Students work with screwdrivers near a 14.8 V supply that can deliver 150 A. Design the lid that keeps tools off its upper bus bar and main fuse.

Datum: middle of the bar, heights from the tray; y runs aft.

- The lid rests on a housing 74.6 wide, at height 23.3, from y = -14 to 8.3.
- Six terminals, x = -29 to 16, reach height 27. Their leads leave aft.
- A stud at x = 27 reaches 31. One lead leaves it aft, one forward.
- Two M3 x 30 cap screws at x = ±33.5, y = -10.5 go down into the tray; their heads must seat at 26.5.
- The fuse, 41 x 12, is centred at x = 39, y = 31, with screws up to 18.9. Its carrier's top is at 9, and its lead leaves aft.
- A tube of 50.8 mm radius surrounds all this, its axis at x = 1.5, height 0.
- Dry, warm air; 200 a year.

The lid has to follow contacts at three heights inside a round tube. At 200 a year a mould is hard to justify, so it is printed in PA12 powder, which insulates and needs no supports.

The roof lies at 28 over the terminals, 1 mm above their screws, and steps up to 32 over the stud. A separate hood at 20 covers the fuse. Roof and hood skins are 1.5 mm thick.

The back stays open for the leads, and a 6 mm slot in front lets the stud's small lead out. The hood is open aft for the fuse's lead and begins at 9.5, just above the carrier. Its outer top edge is chamfered to follow the tube's wall.

Notches in the front corners lower the screw heads to 26.5. A side web joins hood and lid, so both lift off as one piece with two screws.

The part in build123d (millimetres):

```python
"""Bus cover. Covers the minus bar, higher over its stud, and reaches astern over the main fuse."""

from build123d import *

M3_CLEAR = 3.4
BUS = (70, 12, 4)
BUS_X = -1.5
BUS_PLAY = 0.3
STUD_X = 27
BUS_FLOOR, BUS_STOREY, BUS_WALL, BUS_LAP, BUS_FRONT, BUS_SKIN = 3, 16, 2, 1.5, 14, 1.5
COVER_SCREW_X, COVER_SCREW_Y, COVER_SEAT_Z, COVER_NOTCH, COVER_LOW_Z, TAP_SLOT = 33.5, -10.5, 26.5, 6.6, 28, 6
MODULE = (26, 44, 9)
FUSE_BLADE = (41, 12, 1)
FUSE_X = 37.5
FUSE_HOOD_Z = 20
ON_TOP = (Align.CENTER, Align.CENTER, Align.MIN)
COVER_HOLES = [(x, COVER_SCREW_Y) for x in (-COVER_SCREW_X, COVER_SCREW_X)]
BUS_TOP, BUS_RIM = BUS_FLOOR + BUS[2], BUS_FLOOR + BUS[2] + BUS_PLAY
BUS_BACK, BUS_ROOM = BUS[1] / 2 + BUS_PLAY + BUS_WALL, BUS[0] / 2 - BUS_LAP


def bus_block(bottom, top):
    """The outline that the cover shares with the housing under it, about the middle of the bar."""
    with BuildPart() as block:
        with BuildSketch(Plane.XY.offset(bottom)):
            with Locations((0, BUS_BACK)):
                RectangleRounded(BUS[0] + 2 * (BUS_PLAY + BUS_WALL), BUS_BACK + BUS_FRONT, 1, align=(Align.CENTER, Align.MAX))
        extrude(amount=top - bottom)
        with Locations(*COVER_HOLES):
            Hole(M3_CLEAR / 2)
    return block.part


def bus_room(top):
    """The room over the lower bar, 16 below the upper one. It is open astern for the leads, and ahead for the stud's small lead; the bar's ends lie under its walls."""
    with BuildPart() as room:
        with BuildSketch(Plane.XY.offset(BUS_TOP - 1)):
            with Locations((0, -BUS[1] / 2)):
                Rectangle(2 * BUS_ROOM, BUS[1] / 2 + BUS_BACK, align=(Align.CENTER, Align.MIN))
        extrude(amount=top - BUS_TOP + 1)
        with Locations((STUD_X, 0, BUS_RIM)):
            Box(TAP_SLOT, 2 * BUS_FRONT, TAP_SLOT, align=ON_TOP)
    return room.part


low, high, fuse_x, stud_room = COVER_LOW_Z, 2 * BUS_STOREY, FUSE_X - BUS_X, 2 * (BUS_ROOM - STUD_X)
width, start, length, foot = FUSE_BLADE[1] + 1, BUS_BACK + BUS_PLAY, MODULE[1], MODULE[2] + 0.5
with BuildPart() as cover:
    add(bus_block(BUS_STOREY + BUS_RIM, low + BUS_SKIN))
    with Locations((STUD_X, BUS_BACK, low)):
        Box(stud_room + 2 * BUS_SKIN, BUS_BACK + BUS_FRONT, high + BUS_SKIN - low, align=(Align.CENTER, Align.MAX, Align.MIN))
        Box(stud_room, BUS_BACK + BUS[1] / 2, high - low, align=(Align.CENTER, Align.MAX, Align.MIN), mode=Mode.SUBTRACT)
    with Locations((0, 0, BUS_STOREY)):
        add(bus_room(low - BUS_STOREY), mode=Mode.SUBTRACT)
    with Locations(*[(x, y, COVER_SEAT_Z) for x, y in COVER_HOLES]):
        with Locations((0, -1)):
            Box(COVER_NOTCH + 2, COVER_NOTCH + 2, BUS_STOREY, align=ON_TOP, mode=Mode.SUBTRACT)
    for skin, mode in ((BUS_SKIN, Mode.ADD), (0, Mode.SUBTRACT)):
        with BuildSketch(Plane.XZ.offset(-start - length)) as hood:
            with Locations((fuse_x, foot)):
                Rectangle(width + 2 * skin, FUSE_HOOD_Z + skin - foot, align=(Align.CENTER, Align.MIN))
            chamfer(hood.vertices().group_by(Axis.Y)[-1].sort_by(Axis.X)[-1], 2 + 0.6 * skin)
        extrude(amount=length - BUS_SKIN + skin, mode=mode)
    with BuildSketch(Plane.YZ.offset(BUS_ROOM)):
        roof, rim = FUSE_HOOD_Z + BUS_SKIN, BUS_STOREY + BUS_RIM
        Polygon((BUS_BACK - 1, rim), (start, rim), (start, roof), (start + length / 2, roof), (BUS_BACK - 1, low + BUS_SKIN), align=None)
    extrude(amount=BUS_LAP + BUS_PLAY + BUS_WALL)

result = cover.part
```
